One end of a robot's rear brush unit needs a plate that holds the roller's bearing and serves as a hand-hold when the 11 kg unit is carried, with up to 110 N pulling outward. From the roller's axis, with x away from the robot and z up, M5 screws go to a 20 x 40 rail's end at x -111 and to a bracket at x -80, both at z 0 and 20; to a 60 mm bearing housing on a 42 x 26 rectangle turned 14 degrees clockwise, round a 15 mm shaft end; M3 to a hood at x -30 and 54, z 80.5; an M8 spray-pipe stud passes at x 82, z 71, and a G1/8 drain fitting at x -83, z 36. Until the suspension gives, the glass comes no nearer than 60 below the axis, with clamps 10 high on it; 200 a year.

All of this lies in one plane, so a flat 5 mm plate of 6061-T6 does it, laser-cut to an outline that joins the fixings. Under the axis the edge is an arc of 39 radius, which at rest leaves 21 to the glass and 11 to a clamp. The back rises at 45 degrees from the rail, and the top is level at z 90.

The hand slot, 82 x 24, sits above the bearing housing at x 16, z 60. A pull of 110 N there bends the plate at the bracket's screws with 10.6 N m. Less the holes, about 39 mm of height remains, which gives roughly 65 MPa.

The eight M5 holes are countersunk, so their heads lie flush where hands and trailer walls touch. A 22 mm bore clears the shaft end, and a 10 mm hole passes the drain fitting's thread. The plate is tumbled to take the edge off the hand slot.

The model, in CadQuery:

```python
"""Drain plate. The rear unit's idle plate, with a hole for the drain elbow."""

import math
import cadquery as cq

CLEAR = {3: 3.4, 4: 4.5, 5: 5.5, 6: 6.6, 8: 8.5}
SINK = 2.24  # ISO 10642 head, in screw diameters
RAIL_X, RAIL_Z, RAIL_W, RAIL_H = 431, 90, 20, 40  # 20 x 40 profile, slot 6
RAIL_TOP, RAIL_FRONT, RAIL_BACK = RAIL_Z + RAIL_H / 2, RAIL_X + RAIL_W / 2, RAIL_X - RAIL_W / 2
RAIL_CORES = (-RAIL_W / 2, RAIL_W / 2)
PLATE_T = 5
ROLLER_X, ROLLER_Z = 542, 80  # the bristles just meet the glass; for work the jack screw lowers them 15 to 20
PLATE_TOP = 170
PLATE_NOSE = 642
PLATE_BELLY = 39
HAND_SLOT = (558, 140, 82, 24)
CORNER_X = 462
ROLLER_SCREWS, ROLLER_SCREW_TURN = (42, 26), -14
PLATE_BORE = 22
HOOD_RIDGE = RAIL_FRONT + PLATE_TOP - RAIL_TOP
HOOD_SCREWS = (512, 596)
HOOD_SCREW_Z = 160.5
BAR_X = 624
BAR_Z = 151
DRAIN_AT = (459, 116)  # drain elbow of the rear unit


def polar(r, degrees):
    return r * math.cos(math.radians(degrees)), r * math.sin(math.radians(degrees))


def corners(length, width):
    return [(a * length / 2, b * width / 2) for a in (1, -1) for b in (1, -1)]


def on_plate(x, z):
    """An end plate has its origin on the roller's axis, and its y up."""
    return x - ROLLER_X, z - ROLLER_Z


def turned(point, degrees):
    return polar(math.hypot(*point), math.degrees(math.atan2(point[1], point[0])) + degrees)


HOUSING_SCREWS = [turned(p, ROLLER_SCREW_TURN) for p in corners(*ROLLER_SCREWS)]
RAIL_SCREWS = [on_plate(RAIL_X, RAIL_Z + z) for z in RAIL_CORES]
CORNER_SCREWS = [on_plate(CORNER_X, RAIL_Z + z) for z in RAIL_CORES]
PLATE_SCREWS = HOUSING_SCREWS + RAIL_SCREWS + CORNER_SCREWS
TAB_SCREWS = [on_plate(x, HOOD_SCREW_Z) for x in HOOD_SCREWS]


def plate_outline():
    return (
        cq.Workplane("XY")
        .moveTo(*polar(PLATE_BELLY, 250))
        .lineTo(*on_plate(CORNER_X + 4, 61))
        .lineTo(*on_plate(RAIL_BACK, RAIL_TOP - RAIL_H))
        .lineTo(*on_plate(RAIL_BACK, RAIL_TOP))
        .lineTo(*on_plate(RAIL_FRONT, RAIL_TOP))
        .lineTo(*on_plate(HOOD_RIDGE, PLATE_TOP))
        .lineTo(*on_plate(PLATE_NOSE - 8, PLATE_TOP))
        .tangentArcPoint(on_plate(PLATE_NOSE, PLATE_TOP - 8), relative=False)
        .threePointArc(on_plate(618, 90), polar(PLATE_BELLY, 295))
        .threePointArc(polar(PLATE_BELLY, 272.5), polar(PLATE_BELLY, 250))
        .close()
        .pushPoints([on_plate(*HAND_SLOT[:2])])
        .slot2D(*HAND_SLOT[2:])
        .pushPoints([(0, 0)])
        .circle(PLATE_BORE / 2)
        .pushPoints([on_plate(BAR_X, BAR_Z)])
        .circle(CLEAR[8] / 2)
    )


def make_idle_plate():
    return (
        plate_outline()
        .extrude(PLATE_T)
        .faces(">Z")
        .workplane(origin=(0, 0, PLATE_T))
        .pushPoints(PLATE_SCREWS)
        .cskHole(CLEAR[5], SINK * 5, 90)
        .pushPoints(TAB_SCREWS)
        .hole(CLEAR[3])
    )


result = (
    make_idle_plate()
    .faces(">Z")
    .workplane(origin=(0, 0, PLATE_T))
    .pushPoints([on_plate(*DRAIN_AT)])
    .hole(10)
)
```
